This pinion takes a servo motor's torque to the large gear in a robot's base. Measure everything from the shoulder of the motor shaft.

The shaft is 22 mm across and ends at 33 mm. It has a 6 mm wide key, 25 mm long, that needs 2.8 mm of depth in the hub, and an M6 thread in its end. The mating gear has 88 teeth of module 2 with a 20° pressure angle, lies 112 mm away between centres, and spans 24 to 40 mm. The pinion turns in a 58 mm round pocket whose floor is at 46 mm; the end screw's head, 6 mm high, and the washer under it, 28 mm across and 3 mm thick, must fit in there too.

Peak torque is 25 N m and top speed about 4400 rpm, reversing all day, in grease. Play at the teeth shows at the tool. Yearly need: 400.

Centre distance and module leave 112 − 88 = 24 teeth. Their tips are at 52 mm, which leaves 3 mm to the pocket's wall.

At 25 N m the teeth carry 25/0.024 = 1040 N. Over 16 mm of contact that is about 100 MPa at the root, modest for case-hardened 16MnCr5. Hardness is there for wear under constant reversal. The blank is turned, broached and hobbed, then hardened; bore and flanks are ground afterwards to take out distortion.

The teeth run from 23 to 41 mm, 1 mm past the gear on each side, so small errors in height cost no contact. Behind them a 38 mm hub leaves 5.2 mm of metal over the keyway.

A 29 mm recess in the end takes the washer and goes down to 34 mm. That is 1 mm beyond the shaft, so the end screw's washer clamps the pinion against the shoulder and doesn't bottom on the shaft. The screw's head alone, 10 mm across, would slip into the bore. The recess also sinks the head: it ends at 34 + 3 + 6 = 43 mm, 3 mm clear of the pocket's floor.

CAD program (FreeCAD, mm):

```python
"""J1 pinion."""

import math
import FreeCAD as App
import Part
from FreeCAD import Vector

J1_MODULE = 2
J1_PINION_TEETH = 24
BACKLASH = 0.05  # off each tooth's thickness, in modules
EDGE = 0.5  # edge break of turned pieces

# AC servo motor, measured from its flange face
pilot_h = 6
shaft, shaft_l = 22, 40
key_width, key_depth = 6, 2.8  # depth in the hub (DIN 6885)
shoulder = pilot_h + 1

# A keyed pinion, measured from the motor shaft's shoulder
hub, hub_l = 38, 23
length = 41
washer = 28
washer_seat = shaft_l - shoulder + 1


def polar(radius, angle):
    return Vector(radius * math.cos(math.radians(angle)), radius * math.sin(math.radians(angle)), 0)


def turned(profile):
    """A profile of (radius, height), revolved about the Z axis."""
    points = [Vector(r, 0, z) for r, z in profile]
    face = Part.Face(Part.makePolygon(points + points[:1]))
    return face.revolve(Vector(0, 0, 0), Vector(0, 0, 1), 360)


def gear_outline(module, teeth):
    pressure, pitch = math.radians(20), module * teeth / 2
    base, root, tip = pitch * math.cos(pressure), pitch - 1.25 * module, pitch + module

    def involute(angle):
        return math.tan(angle) - angle

    def half(r):
        return math.degrees((math.pi / 2 - BACKLASH) / teeth + involute(pressure) - involute(math.acos(min(base / r, 1))))

    def spline(points):
        curve = Part.BSplineCurve()
        curve.interpolate(points)
        return curve.toShape()

    radii, edges = [root + (tip - root) * k / 6 for k in range(7)], []
    for turn in (360 * k / teeth for k in range(teeth)):
        rise, fall = ([polar(r, turn + side * half(r)) for r in radii] for side in (-1, 1))
        edges += [
            spline(rise),
            Part.Arc(rise[-1], polar(tip, turn), fall[-1]).toShape(),
            spline(fall[::-1]),
            Part.Arc(fall[0], polar(root, turn + 180 / teeth), polar(root, turn + 360 / teeth - half(root))).toShape(),
        ]
    return Part.Face(Part.Wire(edges))


gear = turned([(0, 0), (hub / 2 - EDGE, 0), (hub / 2, EDGE), (hub / 2, hub_l), (0, hub_l)])

toothing = gear_outline(J1_MODULE, J1_PINION_TEETH)
toothing.translate(Vector(0, 0, hub_l))
gear = gear.fuse(toothing.extrude(Vector(0, 0, length - hub_l))).removeSplitter()

# The hub's bore with its lead-in and the washer's seat
r, seat_r = shaft / 2, (washer + 1) / 2
bore = turned([
    (0, 0), (r + EDGE, 0), (r, EDGE), (r, washer_seat),
    (seat_r, washer_seat), (seat_r, length - EDGE), (seat_r + EDGE, length), (0, length),
])
gear = gear.cut(bore)

# Keyway, DIN 6885
keyway = Part.makeBox(r + key_depth, key_width, length, Vector(0, -key_width / 2, 0))
gear = gear.cut(keyway)

result = gear.removeSplitter()
Part.show(result)
```
